This is the main housing of a small trochoid oil pump, 4,000 a year. Datum: shaft axis on the mounting face, z into the pump. It enters a 30 H7 recess, 10 deep, and takes three M6 hexagon bolts at radius 30 (-90°, 30°, 150°), turned by a 10 mm ring spanner. Inside run a 7.96 mm shaft with 150 N side load, its 9.5 mm collar starting at z 25.15 with 0.15 float, and a 26.9 × 14.96 rotor centred at y -1.8. An 8 × 22 × 7 lip seal sits at the recess end. The cover has M5 screws at radius 22.5 (90°, 210°, 330°), 2.5 mm dowels at radius 21.5 (-15°, 195°), an O-ring groove 36.5 across centred at y -0.5, and mirrored kidneys 5 wide at radius 9 round y -0.9, from -37° to 60°. Its valve barrel overhangs the 30° bolt from z 40 up, so the spanner comes from the side. R 1/4 unions serve suction (+x) and delivery (-x). Oil reaches 0.5 MPa and 80 °C.

Grey iron expands nearly as the steel rotor does and can carry the shaft directly, so the body is sand cast with an 8 mm journal and no bush. The outside drafts 1.5° or more from the flange, and the port bosses run down to it, which avoids undercuts.

The pocket is 27 mm across and 15 deep, with its floor at z 25. That gives the rotor 0.04 mm of end play, set by grinding the joint face. A flute clears the front bolt and still leaves 4.7 mm of wall and 1.25 mm of face outside the O-ring groove. The rear bolts get 17 mm spot faces for the spanner; 3.4 mm of iron remains to the port threads.

Kidneys 3 mm deep match the cover's, and 7 mm drillings join them to the ports. A 2.5 mm drain from behind the lip seal to suction keeps pressure off its lip. The ports are tapped parallel, with 17 mm of thread depth for the tap's lead.

The part in FreeCAD (millimetres):

```python
"""Body. Origin: the shaft's axis on the flange face."""

import math
import FreeCAD as App
import Part
from FreeCAD import Vector

DRAFT, ARCH_DRAFT, SIDE_DRAFT = 1.5, 2, 3
STOCK, END_STOCK = 1.5, 2.4  # for machining
BARREL_R, LOBE_R, BODY_H = 21, 5.5, 40
SCREW_R, SCREW_START = 22.5, 90
PILOT_D, PILOT_H, PILOT_CHAMFER = 29.99, 8, 0.5
BOLT_R, BOLT_START, BOLT_HOLE = 30, -90, 7
EAR_R, EAR_T, FLANGE_R, FLUTE_R = 7, 7, 27, 10  # the rear ears are rounded like the front one
BOLT_SEAT_D, BOLT_SEAT_Z = 17, 5.5  # the rear spot faces take a 10 mm ring spanner, which works from the side under the valve barrel
SEAL_D = 22
SEAL_DEPTH = 7.5
SEAL_LEAD = (0.3, 1)
DRAIN_D, DRAIN_AT = 2.5, (7.5, -3.5)  # from behind the seal to the inlet
PORT_X, PORT_Y, PORT_Z, PORT_BOSS_R = 34, -3.5, 13.5, 13.5
PORT_THREAD = 13.157
PORT_SINK = 14
PORT_THREAD_L, PORT_DRILL, PORT_DEPTH = 17, 11.5, 25.5  # 13 of full thread and the tap's lead; core to ISO 7-1
ECCENTRIC = 1.8
POCKET_AT, MIDWAY = Vector(0, -ECCENTRIC, 0), Vector(0, -ECCENTRIC / 2, 0)
POCKET_D, POCKET_DEPTH, JOURNAL_D = 27, 15, 8  # sweeps 2.66 cm3 a turn, about 2.5 after leakage at 0.5 MPa
FLOOR_Z = BODY_H - POCKET_DEPTH
KIDNEY_R, KIDNEY_W, KIDNEY_DEPTH, KIDNEY_ARC = 9, 5, 3, (-37, 60)
FEED_D, FEED_ANGLE = 7, -15
SCREW_D = 5
SCREW_DRILL, SCREW_DRILL_L, SCREW_THREAD_L, SCREW_SINK = 4.2, 15, 13, 5.6
DOWEL_D = 2.5
DOWEL_IN = 6
DOWEL_DRILL = 2.4
DOWEL_R, DOWEL_ANGLE, DOWEL_SINK = 21.5, -15, 3
DOWN = Vector(0, 0, -1)
UP = Vector(0, 0, 1)


def tan(degrees):
    return math.tan(math.radians(degrees))


def polar(radius, degrees, about=Vector(0, 0, 0)):
    return about + Vector(radius * math.cos(math.radians(degrees)), radius * math.sin(math.radians(degrees)), 0)


def on_kidney(degrees, out=0):
    """A point on the kidneys' centre line, or that far outside it, whose centre lies midway between the rotors' axes."""
    return polar(KIDNEY_R + out, degrees, MIDWAY)


SCREW_AT = [polar(SCREW_R, SCREW_START + 120 * k) for k in range(3)]
BOLT_AT = [polar(BOLT_R, BOLT_START + 120 * k) for k in range(3)]
FEED_AT = [on_kidney(FEED_ANGLE), on_kidney(180 - FEED_ANGLE)]
DOWEL_AT = [polar(DOWEL_R, DOWEL_ANGLE), polar(DOWEL_R, 180 - DOWEL_ANGLE)]


def turned(*points):
    """A solid of revolution about z from its outline of (radius, z)."""
    corners = [Vector(r, 0, z) for r, z in points]
    face = Part.Face(Part.makePolygon(corners + corners[:1]))
    return face.revolve(Vector(0, 0, 0), Vector(0, 0, 1), 360)


def hole(at, into, d, depth, point=0, sink=0):
    """The solid of a hole from a place in a direction, with a drill's point of that angle and a 90 degree countersink of that diameter."""
    outline = [(0, 0)]
    if sink:
        outline += [(sink / 2, 0), (d / 2, -(sink - d) / 2)]
    else:
        outline += [(d / 2, 0)]
    tip = d / 2 / tan(point / 2) if point else 0
    outline += [(d / 2, -depth), (0, -depth - tip)]
    tool = turned(*outline)
    tool.Placement = App.Placement(at, App.Rotation(DOWN, into))
    return tool


def trigon(pitch_r, corner_r, side_r, start):
    """Three round corners on a pitch circle, joined by arcs whose middles lie at side_r.

    Gives the centre and radius of each arc, counterclockwise.
    """
    gap = side_r - corner_r
    back = (pitch_r**2 - gap**2) / (2 * gap - pitch_r)
    arcs = []
    for k in range(3):
        arcs.append((polar(pitch_r, start + 120 * k), corner_r))
        arcs.append((polar(back, start + 120 * k + 240), back + side_r))
    return arcs


def barrel_outline(below):
    """The outline that body and cover share at their joint, as the draft has grown it so far below."""
    grown = below * tan(DRAFT)
    return trigon(SCREW_R, LOBE_R + grown, BARREL_R + grown, SCREW_START)


def arc_wire(arcs, z, inset):
    """A closed wire of tangent arcs, set in by that much. Hollow arcs have a negative radius."""
    normals = [(b - a) / (r - s) for (a, r), (b, s) in zip(arcs, arcs[1:] + arcs[:1])]
    edges = []
    for i, (centre, radius) in enumerate(arcs):
        start, end = normals[i - 1], normals[i]
        middle = (start + end).normalize()
        points = [centre + n * (radius - inset) + Vector(0, 0, z) for n in (start, middle, end)]
        edges.append(Part.Arc(*points).toShape())
    return Part.Wire(edges)


def drafted(arcs, height, angle):
    """A solid that stands on the parting and narrows upwards."""
    foot = arc_wire(arcs, -STOCK, 0)
    top = arc_wire(arcs, height - STOCK, height * tan(angle))
    return Part.makeLoft([foot, top], True, True)


def barrel():
    arcs = barrel_outline(BODY_H + STOCK)
    # a flute clears the front bolt's head
    flute, flute_r = BOLT_AT[0], FLUTE_R - (BODY_H + STOCK) * tan(DRAFT)
    round_r = 2
    side, side_r = arcs[3]
    span = (side - flute).Length
    reach = flute_r + round_r
    rise = (reach**2 - (side_r - round_r)**2 + span**2) / (2 * span)
    half = math.sqrt(reach**2 - rise**2)
    arcs[3:4] = [
        (side, side_r),
        (flute + Vector(-half, rise, 0), round_r),
        (flute, -flute_r),
        (flute + Vector(half, rise, 0), round_r),
        (side, side_r),
    ]
    return drafted(arcs, BODY_H + 2 * STOCK, DRAFT)


def arch(radius, height):
    """A boss that stands on the parting: a round top about that height, on drafted sides."""
    spring = polar(radius, ARCH_DRAFT, Vector(0, height, 0))
    x, y = spring.x, spring.y
    foot = x + (y + STOCK) * tan(ARCH_DRAFT)
    length = PORT_X + END_STOCK

    def at(across, up):
        return Vector(-length, PORT_Y + across, up)

    top = Part.Arc(at(x, y), at(0, height + radius), at(-x, y)).toShape()
    sides = Part.makePolygon([at(-x, y), at(-foot, -STOCK), at(foot, -STOCK), at(x, y)])
    return Part.Face(Part.Wire([top] + sides.Edges)).extrude(Vector(2 * length, 0, 0))


def kidney(start, end):
    """The solid of a kidney between two angles, which reaches up into the pocket."""
    w, middle = KIDNEY_W / 2, (start + end) / 2
    edges = [
        Part.Arc(on_kidney(start, w), on_kidney(middle, w), on_kidney(end, w)).toShape(),
        Part.Arc(on_kidney(end, w), polar(w, end + 90, on_kidney(end)), on_kidney(end, -w)).toShape(),
        Part.Arc(on_kidney(end, -w), on_kidney(middle, -w), on_kidney(start, -w)).toShape(),
        Part.Arc(on_kidney(start, -w), polar(w, start - 90, on_kidney(start)), on_kidney(start, w)).toShape(),
    ]
    port = Part.Face(Part.Wire(edges)).extrude(Vector(0, 0, 2 * KIDNEY_DEPTH))
    return port.translated(Vector(0, 0, FLOOR_Z - KIDNEY_DEPTH))


def kidneys():
    start, end = KIDNEY_ARC
    return [kidney(start, end), kidney(180 - end, 180 - start)]


def seams(joined, *pieces):
    """The edges above the flange face along which the joined pieces meet."""
    found = []
    for edge in joined.Edges:
        if edge.Degenerated:
            continue
        middle = edge.valueAt((edge.FirstParameter + edge.LastParameter) / 2)
        if middle.z > 0 and all(piece.distToShape(Part.Vertex(middle))[0] < 0.01 for piece in pieces):
            found.append(edge)
    return found


def body_casting():
    flange = drafted(trigon(BOLT_R, EAR_R, FLANGE_R, BOLT_START), EAR_T + STOCK, SIDE_DRAFT)
    flange = flange.makeFillet(1.5, [e for e in flange.Edges if e.CenterOfMass.z > EAR_T - 0.01])

    core = barrel()
    boss = arch(PORT_BOSS_R, PORT_Z)
    casting = core.fuse(boss).removeSplitter()
    casting = casting.makeFillet(3, seams(casting, core, boss))

    joined = casting.fuse(flange).removeSplitter()
    return joined.makeFillet(2.5, seams(joined, casting, flange))


body = body_casting()
body = body.common(Part.makeBox(2 * PORT_X, 4 * BOLT_R, BODY_H, Vector(-PORT_X, -2 * BOLT_R, 0)))

r, lead = SEAL_D / 2, SEAL_LEAD
floor = SEAL_DEPTH - PILOT_H
pilot = turned((0, 0), (PILOT_D / 2, 0), (PILOT_D / 2, PILOT_CHAMFER - PILOT_H), (PILOT_D / 2 - PILOT_CHAMFER, -PILOT_H),
               (r + lead[0], -PILOT_H), (r, lead[1] - PILOT_H), (r, floor), (0, floor))
body = body.fuse(pilot).removeSplitter()

top = Vector(0, 0, BODY_H)
cuts = [
    hole(top, DOWN, JOURNAL_D, BODY_H + PILOT_H),
    hole(top + POCKET_AT, DOWN, POCKET_D, POCKET_DEPTH),
]
for at in FEED_AT:
    cuts.append(hole(top + at, DOWN, FEED_D, BODY_H - PORT_Z, 140))
for at in SCREW_AT:
    cuts.append(hole(top + at, DOWN, SCREW_DRILL, SCREW_DRILL_L, 140))
    cuts.append(hole(top + at, DOWN, SCREW_D, SCREW_THREAD_L, sink=SCREW_SINK))
for at in DOWEL_AT:
    cuts.append(hole(top + at, DOWN, DOWEL_D, DOWEL_IN + 0.5, sink=DOWEL_SINK))
    cuts.append(hole(top + at, DOWN, DOWEL_DRILL, DOWEL_IN + 1.5, 140))
cuts += kidneys()
for at in BOLT_AT:
    cuts.append(hole(at, UP, BOLT_HOLE, EAR_T + 1))
for side in (1, -1):
    at, inwards = Vector(side * PORT_X, PORT_Y, PORT_Z), Vector(-side, 0, 0)
    cuts.append(hole(at, inwards, PORT_DRILL, PORT_DEPTH, 140))
    cuts.append(hole(at, inwards, PORT_THREAD, PORT_THREAD_L, sink=PORT_SINK))
cuts.append(hole(Vector(*DRAIN_AT, floor), UP, DRAIN_D, PORT_Z - floor, 140))
for at in BOLT_AT[1:]:
    cuts.append(Part.makeCylinder(BOLT_SEAT_D / 2, BODY_H, at + Vector(0, 0, BOLT_SEAT_Z)))

for tool in cuts:
    body = body.cut(tool)

result = body
Part.show(result)
```
